We need the bearing support that joins a rocking wheel arm to the chassis of an indoor delivery robot: 2,000 a year, one left and one right on each robot.

Datum: the chassis's top face, on the arm's middle plane, straight below the pivot.
- Pivot pin 12 mm, 50 long, hardened, axis 21.65 up. It must not turn or creep out.
- Arm with its bush flanges: 27.4 wide, needing 0.4 end play. Its top lies 15 above the pin's axis, and it rocks 7 degrees each way.
- Chassis, 6.35 thick, has 6.6 mm holes 19.65 to either side, 6 ahead and 24 behind, and 4.1 mm dowel holes 19.65 to either side, 9 behind.
- Room: 35 inboard, 35 outboard, where the screw heads of the wheel's motor turn, 38 behind, 24 ahead, 55 up, where a brake's cable crosses.

The pin pushes up with 1,030 N, bumps included, and 250 N fore and aft. Dry, indoors.

The body hangs from this block, so the pin lifts it and the chassis screws work in tension. I make it a fork that stands over the arm, milled from 50.8 mm square bar in 6061-T6.

A slot of 27.8 mm gives the arm its end play and leaves two cheeks of 11.5 mm. Each holds 11.1 mm of the pin, which bears on it with 1,030 / (2 x 11.1 x 12) = 3.9 MPa. The pin's bore is reamed through both cheeks while the block is still solid, which keeps them in line. A roof of 7.65 mm joins the cheeks; at 7 degrees the arm's top still passes about 2 mm below it.

Four M6 threads take the lift; the front pair, nearest the pin, carries 1,030 x 24 / 30 / 2 = 412 N each. A push of 250 N aft, 21.65 mm up, adds 250 x 21.65 / 30 / 2 = 90 N, which makes 502 N each, still little for an M6. The threads are 11.5 mm long, since the pin's bore lies above the front pair. Two 4 mm dowels fix the position. Each cheek has a set screw's hole from the front, so one part serves either side.

CAD program (build123d, mm):

```python
"""Pivot block. A fork that stands over the carrier (the rocking wheel arm) on the chassis; both cheeks are reamed in line, and tapped for the pin's set screw, so that it serves either side.
The origin lies on the chassis's top face, on the arm's middle plane, 85 behind the pivot; +y points ahead."""

import math
from build123d import *

CUT = Mode.SUBTRACT
SIDES = (-1, 1)  # left, right
UP = (0, 0, 1)
THICK = 6.35
PITCH = {3: 0.5, 4: 0.7, 6: 1, 8: 1, 12: 1, 16: 1, 22: 1}  # ISO metric; from 8 on, fine threads
DOWEL = (4, 12)
DOWEL_GRIP = 0.02


def mirrored(*points):
    """Each point on the left and on the right."""
    return [(side * x, y) for x, y in points for side in SIDES]


def grid(centre, across, along):
    """The four corners of a hole pattern."""
    return [(centre[0] + i * across / 2, centre[1] + k * along / 2) for k in SIDES for i in SIDES]


CHASSIS_Z = 100
CHASSIS_TOP = CHASSIS_Z + THICK
CARRIER_T = 25.4
PIVOT_Y = 85
PIVOT_Z = 128
PIVOT_PIN = (12, 50)
BUSH_FLANGE = (20, 1)
END_PLAY = 0.4
BLOCK, BLOCK_Y, BLOCK_ROOF, BLOCK_THREAD = (50.8, 42, 50.3), PIVOT_Y - 9, 149, 11.5
FORK_W = CARRIER_T + 2 * BUSH_FLANGE[1] + END_PLAY
CHEEK_X = (BLOCK[0] + FORK_W) / 4
BLOCK_BOLTS, BLOCK_DOWELS = grid((0, BLOCK_Y), 2 * CHEEK_X, 30), mirrored((CHEEK_X, BLOCK_Y))


def block(x0, x1, y0, y1, z0, z1, mode=Mode.ADD):
    with Locations(((x0 + x1) / 2, (y0 + y1) / 2, (z0 + z1) / 2)):
        Box(abs(x1 - x0), abs(y1 - y0), abs(z1 - z0), mode=mode)


def peg(d, start, end, draft=0, mode=Mode.ADD):
    """A round boss or hole, d across at its start, narrowing by the draft."""
    way, foot = Vector(end) - Vector(start), (Align.CENTER, Align.CENTER, Align.MIN)
    with Locations(Plane(start, z_dir=way)):
        if draft:
            Cone(d / 2, d / 2 - way.length * math.tan(math.radians(draft)), way.length, align=foot, mode=mode)
        else:
            Cylinder(d / 2, way.length, align=foot, mode=mode)


def holes(d, points, z0, z1, mode=CUT):
    with Locations(*[(x, y, (z0 + z1) / 2) for x, y in points]):
        Cylinder(d / 2, abs(z1 - z0), mode=mode)


def tap_drill_depth(d, length):
    """To the drill's point, under a thread of that length."""
    return round(length + 3 * PITCH[d] + 0.3 * d, 1)


def blind_thread(d, length, mouth, way):
    mouth, way, core = Vector(mouth), Vector(way), d - PITCH[d]
    peg(d, mouth, mouth + way * length, mode=CUT)
    peg(core, mouth, mouth + way * (tap_drill_depth(d, length) - 0.25 * core), mode=CUT)


(width, length, height), pin_z = BLOCK, PIVOT_Z - CHASSIS_TOP
with BuildPart() as fork:
    block(-width / 2, width / 2, BLOCK_Y - length / 2, BLOCK_Y + length / 2, 0, height)
    block(-FORK_W / 2, FORK_W / 2, 0, 2 * BLOCK_Y, 0, BLOCK_ROOF - CHASSIS_TOP, CUT)
    peg(PIVOT_PIN[0], (-width, PIVOT_Y, pin_z), (width, PIVOT_Y, pin_z), mode=CUT)
    for x, y in BLOCK_BOLTS:
        blind_thread(6, BLOCK_THREAD, (x, y, 0), UP)
    holes(DOWEL[0] - DOWEL_GRIP, BLOCK_DOWELS, 0, DOWEL[1] - 4)
    for x, _ in BLOCK_DOWELS:
        peg(4, (x, BLOCK_Y + length / 2, pin_z), (x, PIVOT_Y, pin_z), mode=CUT)

result = fork.part
```
